We need the bearings for the pin on which a warehouse robot's front castor beam rocks. Two identical ones stand across the robot, 46.6 mm apart, one each side of the beam. Heights are from the top of the steel floor plate, widths from the robot's middle.

- Pin: 25 mm diameter, axis at height 105, on the middle. It brings 4 kN, shared by both, and 1.9 kN along its axis when the castors meet a step.
- Steel side plates: inner faces at ±70, 70 high. At the rear station the left one rises to 130 and needs bracing over that height.
- A sheet shelf for electronics rests on top at height 144, held by M5 screws at ±28.
- A sheet guard lies on the front one's face, held by M5 screws at ±36, height 119.

Indoor, dry. 600 a year.

The lug has to carry a pin, tie two side plates together and serve as a foot for the shelf. One flat plate does all three: 10 mm S355, laser-cut and welded to the floor and side plates.

It fills the 140 mm between the side plates and keeps that width up to 130, so it braces the tall left plate over its full height. Above that it tapers to 84 mm at the shelf.

Half the pin's load on a 25 × 10 mm bore gives 2,000/250 = 8 MPa, so no added boss is needed. The push of 1.9 kN acts 35 mm above the side plates and bends the lug to about 29 MPa. Both lugs are reamed in line after welding, because welding would pull finished bores apart.

The shelf's M5 threads go into the top edge, where 10 mm of plate leaves 2.5 mm each side of the thread. Both lugs get all the holes, so they are one part. A 90 × 36 mm window lies below the pin, with 41.5 mm of plate between it and the bore.

The model, in build123d:

```python
"""Pivot lug, drawn flat: x runs across the robot from its middle, y up from the ground, with the floor plate's top at y = 30."""

import math
from build123d import *

HANG = (Align.CENTER, Align.CENTER, Align.MAX)
SIDES = (1, -1)  # left, right
PITCH = {3: 0.5, 4: 0.7, 5: 0.8, 6: 1, 8: 1.25, 10: 1.5, 12: 1, 19: 1, 22: 1.5}  # ISO coarse threads up to M10, fine ones above
LEAD_IN = 0.5
GROUND_CLEARANCE = 25
BASE_T = 5
PLATE_T = 10
FLOOR = GROUND_CLEARANCE + BASE_T
RIB_TOP = 96
SPINE_Y = 70
BRACE_TOP = 160
LUG_TOP, LUG_TOP_WIDTH, LUG_WINDOW = 174, 84, (90, 36)
ROCKER_BUSH = (25, 28, 16.5, 35)  # bore, outside, length, flange
CROSS_TUBE = (50, 30, 4)
CASTOR_H = 100
SHELF_TOP = CASTOR_H + PLATE_T
CROSS_PIVOT_Z = SHELF_TOP + CROSS_TUBE[0] / 2
SHELF_SCREW_Y = 28
GUARD_Z = 149
GUARD_SCREWS = [(side * 36, GUARD_Z) for side in SIDES]


def facing(origin, way, x_dir=(1, 0, 0)):
    return Location(Plane(origin, x_dir=x_dir, z_dir=way))


def rims(builder, *diameters):
    """The round edges of those diameters."""
    return [edge for edge in builder.edges().filter_by(GeomType.CIRCLE) if any(abs(2 * edge.radius - d) < 0.001 for d in diameters)]


def tapped_hole(d, depth):
    """A blind thread below z = 0, drilled three pitches deeper."""
    core, deep = d - PITCH[d], depth + 3 * PITCH[d]
    with BuildPart() as hole:
        Cylinder(d / 2, depth, align=HANG)
        Cylinder(core / 2, deep, align=HANG)
        with Locations((0, 0, -deep)):
            Cone(0, core / 2, core / 2 / math.tan(math.radians(59)), align=HANG)
    return hole.part


half = [(SPINE_Y, FLOOR), (SPINE_Y, BRACE_TOP), (LUG_TOP_WIDTH / 2, LUG_TOP)]
with BuildPart() as lug:
    with BuildSketch():
        Polygon(*half, *((-y, z) for y, z in reversed(half)), align=None)
        with Locations((0, CROSS_PIVOT_Z)):
            Circle(ROCKER_BUSH[0] / 2, mode=Mode.SUBTRACT)
        with Locations((0, (FLOOR + RIB_TOP) / 2)):
            SlotOverall(*LUG_WINDOW, mode=Mode.SUBTRACT)
        with Locations(*GUARD_SCREWS):
            Circle(5 / 2, mode=Mode.SUBTRACT)
    extrude(amount=PLATE_T)
    chamfer(rims(lug, ROCKER_BUSH[0]), LEAD_IN)
    with Locations(*(facing((side * SHELF_SCREW_Y, LUG_TOP, PLATE_T / 2), (0, 1, 0)) for side in SIDES)):
        add(tapped_hole(5, PLATE_T), mode=Mode.SUBTRACT)

result = lug.part
```
